Design the link that gathers current from two electrode rolls to the negative post inside a lithium-ion cell.

All positions are from the post's axis, x towards the middle of the cell:
- **Post:** copper spigot, 10 mm across and 1.2 mm long, under a 21 mm flange.
- **Tabs:** two packs of copper foil, 24 mm wide along x, centred at x 25.5. Each is welded from below in a 7 mm band centred at y ±12.3.
- **Fill cup:** plastic, 14 mm across, centred at x 27.5, y 0. It passes through the link's level.
- **Side rails:** inner faces 33.04 mm apart.
- **Ends of the room:** x −12 and x 38.8.

It carries 66 A steadily, half from each roll, and 180 A for 10 s. It sits in electrolyte at the anode's potential. Burrs could pierce a roll. 3,000,000 are needed a year.

Copper ETP is the choice here: it is stable at the anode's potential and welds to copper foil. The link is stamped from 1.2 mm strip, as thick as the spigot is long, so the two end flush for welding. It is then tumbled to remove burrs.

The fill cup stands between the two tab packs, so the plate becomes a fork with one arm for each roll. Its 16 mm gap clears the cup by 1 mm on each side and at its root, where the corners have a 7 mm radius.

The plate is 32.74 mm wide. That leaves 0.15 mm a side at the rails, which stop it turning on the round spigot. Each arm is then 8.4 mm wide and covers its weld band.

The arms are the tightest section: 33 A / 10 mm² = 3.3 A/mm². In a 180 A pulse they warm by about 4 K in 10 s.

The part in build123d (millimetres):

```python
"""Negative connector. The origin is on the post's axis; the arms point to -x, so x runs opposite to the brief's."""

from collections import namedtuple
from build123d import *

FIT = 0.03
PLAY = 0.15
POST_X = 54.5
POST_D = 10
FILL_X = -27
TURNS = 27
CORE = 0.4
AL_FOIL, LFP_COAT, CATHODE_W = 0.015, 0.075, 85
CU_FOIL, GRAPHITE_COAT, ANODE_W = 0.01, 0.055, 88
SEPARATOR_T, SEPARATOR_W = 0.012, 91
OVERRUN = 10  # of the anode past each end of the cathode
Strip = namedtuple("Strip", "thick width foil turns short")
SEPARATOR = Strip(SEPARATOR_T, SEPARATOR_W, None, range(TURNS + 3), 0)
ANODE = Strip(CU_FOIL + 2 * GRAPHITE_COAT, ANODE_W, CU_FOIL, range(1, TURNS + 2), 0)
CATHODE = Strip(AL_FOIL + 2 * LFP_COAT, CATHODE_W, AL_FOIL, range(1, TURNS + 1), OVERRUN)
LAYERS = [SEPARATOR, ANODE, SEPARATOR, CATHODE]  # from the inside out
ROLL_T = CORE + 2 * sum(strip.thick * len(strip.turns) for strip in LAYERS)
TAB_X = 29
TAB_W = 24
TAPE_T = 0.05
PACK_T = 2 * (ROLL_T + TAPE_T)
WELL_WALL = 1
CUP_D = 14
LINK_T, LINK_R, LINK_END = 1.2, 2, 65  # connectors
LINK_W, LINK_TIP = PACK_T - 2 * (WELL_WALL + PLAY), TAB_X - TAB_W / 2
FORK_W = 16  # clears the fill cup


def link_outline(side=(), tip=()):
    half = [(LINK_END, LINK_W / 2, LINK_R), *side, (LINK_TIP, LINK_W / 2, LINK_R), *tip]
    return [[x - POST_X, way * y, radius] for way in (1, -1) for x, y, radius in half[::way]]


def negative_outline():
    """A fork with one arm for each roll."""
    return link_outline(tip=[(LINK_TIP, FORK_W / 2, LINK_R), (FORK_W / 2 - FILL_X, FORK_W / 2, CUP_D / 2)])


corners = negative_outline()

with BuildPart() as link:
    with BuildSketch() as flat:
        Polygon(*[(x, y) for x, y, _ in corners], align=None)
        for x, y, radius in corners:
            fillet(flat.vertices().sort_by_distance((x, y))[0], radius)
    extrude(amount=LINK_T)
    Hole(POST_D / 2 + FIT)

result = link.part
```
